- Needed: 24,000 a year, two in each servo. One part must serve both places, turning on fixed 2.01 mm pins.
- Heights are from the case's joint face; each pinion has a wheel with a 0.9 mm hub fixed on one end.
- Place A: stands at 3.75 mm, ceiling 8.7 mm, hub at the bottom. Drives a 28-tooth wheel, shift −0.59, at 7.65 mm centres, between 6.75 and 8.5 mm. Ratio 2.8:1, 0.2 N·m.
- Place B: stands at 2.8 mm, ceiling 7.75 mm, hub at the top. Drives a 32-tooth wheel, shift −0.72, at 8.4 mm centres, between 2.85 and 6.45 mm. Ratio 3.2:1, 0.51 N·m with losses.
- Both wheels: module 0.4, 20°. Float 0.1 mm.
- Greased; the torques are at stall, for seconds. The bore cannot be ground.

Both places offer 4.95 mm between seat and ceiling, so one length fits: 4.85 mm, leaving the 0.1 mm float. Both ratios come out at ten teeth. Place B simply uses the part upside down.

Of the length, 0.9 mm is a stub that keys into the wheel. It carries the same teeth, turned down to 4.5 mm. The other 3.95 mm is full teeth, enough to cover the driven wheel in either place.

Place B sets the strength. 0.51 N·m at 2 mm radius is 255 N, friction included, on a 3.6 mm face, so I use 16MnCr5, case hardened. A shift of 0.65 thickens the teeth and leaves 0.75 mm of metal between root and bore. The tips are turned down to 5.22 mm to keep a land on them.

The bore is reamed to 2.03 mm before hardening and left so. That gives 0.02 mm of running play, and pressing on the wheel takes up as much as half of it at the stub's end.

The part in build123d (millimetres):

```python
"""Second pinion, for both places. Z = 0 is the stub's free end, drawn stub down as in place A, where it stands 3.75 above the joint face; in place B the part is upside down, with this end at 7.65."""

import math
from functools import cache
from typing import NamedTuple
from build123d import *

class Gear(NamedTuple):
    """Involute teeth, one of them on +X; the tips are turned down by topping x module."""
    module: float
    teeth: int
    shift: float
    topping: float = 0
    pressure_angle: float = 20

    @property
    def pitch_d(self):
        return self.module * self.teeth

    @property
    def tip_d(self):
        return self.module * (self.teeth + 2 + 2 * self.shift - 2 * self.topping)

    @property
    def root_d(self):
        return self.module * (self.teeth - 2.5 + 2 * self.shift)


LEAD_IN = 0.3
EDGE_BREAK = 0.2
PINION_2 = Gear(0.4, 10, 0.65, 0.12)
GEAR_BORE_D = 2.03  # as reamed; the wheel's press takes up to half of its play at the stub's end
STUB_2_D = 4.5
STUB_2_L = 0.9
PINION_2_FACE = 3.95
SPACER_D = 2.8
UP = (Align.CENTER, Align.CENTER, Align.MIN)


def polar(radius, angle, x=0):
    return x + radius * math.cos(math.radians(angle)), radius * math.sin(math.radians(angle))


@cache
def tooth_gaps(gear):
    """All the gaps between a gear's teeth: two involute flanks and a round root each."""
    angle = math.radians(gear.pressure_angle)
    base, root, tip = gear.pitch_d / 2 * math.cos(angle), gear.root_d / 2, gear.tip_d / 2 + 0.02
    thickness = gear.module * (math.pi / 2 + 2 * gear.shift * math.tan(angle))

    def flank(radius, side):
        roll = math.acos(min(base / radius, 1))
        half_tooth = thickness / gear.pitch_d + math.tan(angle) - angle - math.tan(roll) + roll
        return polar(radius, side * math.degrees(math.pi / gear.teeth - half_tooth))

    foot = root + gear.module / 4
    start = max(foot, base)
    with BuildSketch() as gap:
        with BuildLine():
            for side in (1, -1):
                Spline([flank(start + (tip - start) * (k / 5) ** 1.5, side) for k in range(6)])
                Line(flank(tip, side), (tip + gear.module, 0))
                if start > foot:
                    Line(flank(foot, side), flank(start, side))
            ThreePointArc(flank(foot, 1), (root, 0), flank(foot, -1))
        make_face()
    with BuildSketch() as gaps:
        with PolarLocations(0, gear.teeth, start_angle=180 / gear.teeth):
            add(gap.sketch)
    return gaps.sketch


def edges_at(part, z):
    return part.edges().filter_by_position(Axis.Z, z - 0.001, z + 0.001)


def circles(part, d, z):
    return edges_at(part, z).filter_by(GeomType.CIRCLE).filter_by(lambda edge: abs(2 * edge.radius - d) < 0.001)


gear = PINION_2
face = PINION_2_FACE
stub_d = STUB_2_D
stub_l = STUB_2_L
spacer_h = 0

with BuildPart() as pinion:
    Cylinder(stub_d / 2, stub_l, align=UP)
    with Locations((0, 0, stub_l)):
        Cylinder(gear.tip_d / 2, face, align=UP)
    chamfer(circles(pinion, stub_d, 0), LEAD_IN)
    extrude(tooth_gaps(gear), stub_l + face, mode=Mode.SUBTRACT)
    if spacer_h:
        with Locations((0, 0, stub_l + face)):
            Cylinder(SPACER_D / 2, spacer_h, align=UP)
    Hole(GEAR_BORE_D / 2)
    chamfer(circles(pinion, GEAR_BORE_D, 0), EDGE_BREAK)

result = pinion.part
```
